At each rear corner of a robot car a bracket holds the gear motor and keeps the upper and lower plates apart. Positions are from the wheel shaft's axis and the gearbox's mounting face.

- Gearbox: 37 mm across, 24 mm deep, inboard of the face, centred 7 mm above the shaft. Boss 12 mm across and 6 mm long round the shaft. Four M3 threads, 4 mm deep, on a 31 mm circle about the gearbox's centre, at 30° above and below the horizontal.
- Upper plate: underside 39 mm above the shaft; one M3 screw from above, over the shaft, 7 mm inboard.
- Lower plate: top 15 mm below the shaft; two M3 screws from below, 14 mm either side, 7 mm inboard.
- Wheel load: 66 N upward, up to 40.5 mm outboard. Motor torque: 1.5 N m at stall.
- The wheel's coupling begins 7 mm outboard; a tray stands 21.5 mm behind the shaft.
- 4,000 a year, indoors.

The wheel hangs outboard, so its 66 N tries to tip the motor. Held at top and bottom, 54 mm apart, the bracket turns that into a pair of forces: 66 x 39.5 / 54 = 48 N in each plate. That is light enough for 2 mm 5052-H32 sheet, laser cut and bent to a channel.

The web is 42 mm wide, which backs the 37 mm gearbox and stays clear of the tray. It has a 12.4 mm hole for the boss and four 3.4 mm screw holes. Both flanges turn inboard, 17 mm deep overall, above and below the gearbox.

Nobody can hold a loose nut in there, so the flanges take press-in nuts: one above, two below. Their 4.2 mm holes are drilled after bending, which places them from the finished faces. The lower pair straddles the gearbox, which comes within 1.5 mm of the flange in the middle.

The part in CadQuery (millimetres):

```python
"""Motor bracket. The origin is on the web's outboard face, midway between the plates and 12 mm above the shaft.
y points up and z inboard, so the gearbox's mounting face is at z = 2. DECK_TOP and LOWER_Z are heights above the floor, and the shaft is WHEEL_R above it."""

import math
import cadquery as cq

WHEEL_R = 40
DECK_TOP = 81
LOWER_Z = 23  # underside of the lower plate
T, BEND_R = 2, 2
BEND_OUT = BEND_R + T
CORNER_R = 3
M3_HOLE = 3.4
CLINCH_HOLE = 4.2
HALF_WIDTH = 79
BRACKET_WIDTH, BRACKET_FLANGE, BRACKET_SCREW_Y = 42, 17, 70
BRACKET_FOOT_PITCH = 28
GEARBOX_OFFSET = 7
MOTOR_RING = 31
MOTOR_SCREW_ANGLES = (30, 150, 210, 330)
MOTOR_BOSS_HOLE = 12.4


def polar(radius, angle):
    return radius * math.cos(math.radians(angle)), radius * math.sin(math.radians(angle))


MOTOR_SCREWS = [(x, y + GEARBOX_OFFSET) for x, y in (polar(MOTOR_RING / 2, a) for a in MOTOR_SCREW_ANGLES)]


def motor_holes(axle):
    """Holes for a gearbox's boss and screws, with the shaft at (0, axle)."""
    return (
        cq.Workplane("XY", origin=(0, axle, 0))
        .circle(MOTOR_BOSS_HOLE / 2)
        .pushPoints(MOTOR_SCREWS)
        .circle(M3_HOLE / 2)
        .extrude(T)
    )


BRACKET_HEIGHT = DECK_TOP - LOWER_Z - 2 * T
BRACKET_Z = (DECK_TOP + LOWER_Z) / 2
BRACKET_NUTS = [(x, way * BRACKET_HEIGHT / 2, HALF_WIDTH - BRACKET_SCREW_Y) for x, way in ((0, 1), (-BRACKET_FOOT_PITCH / 2, -1), (BRACKET_FOOT_PITCH / 2, -1))]


def motor_bracket_blank():
    """A channel that carries a rear motor and spaces the two plates."""
    inside = (
        cq.Workplane("XY", origin=(0, 0, T))
        .box(BRACKET_WIDTH, BRACKET_HEIGHT - 2 * T, BRACKET_FLANGE - T, centered=(True, True, False))
        .edges("|X and <Z")
        .fillet(BEND_R)
    )
    return (
        cq.Workplane("XY")
        .box(BRACKET_WIDTH, BRACKET_HEIGHT, BRACKET_FLANGE, centered=(True, True, False))
        .edges("|X and <Z")
        .fillet(BEND_OUT)
        .cut(inside)
        .edges("|Y and >Z")
        .fillet(CORNER_R)
        .cut(motor_holes(WHEEL_R - BRACKET_Z))
    )


result = motor_bracket_blank()
for spot in BRACKET_NUTS:
    result = result.cut(cq.Workplane("XZ", origin=spot).circle(CLINCH_HOLE / 2).extrude(T, both=True))
```
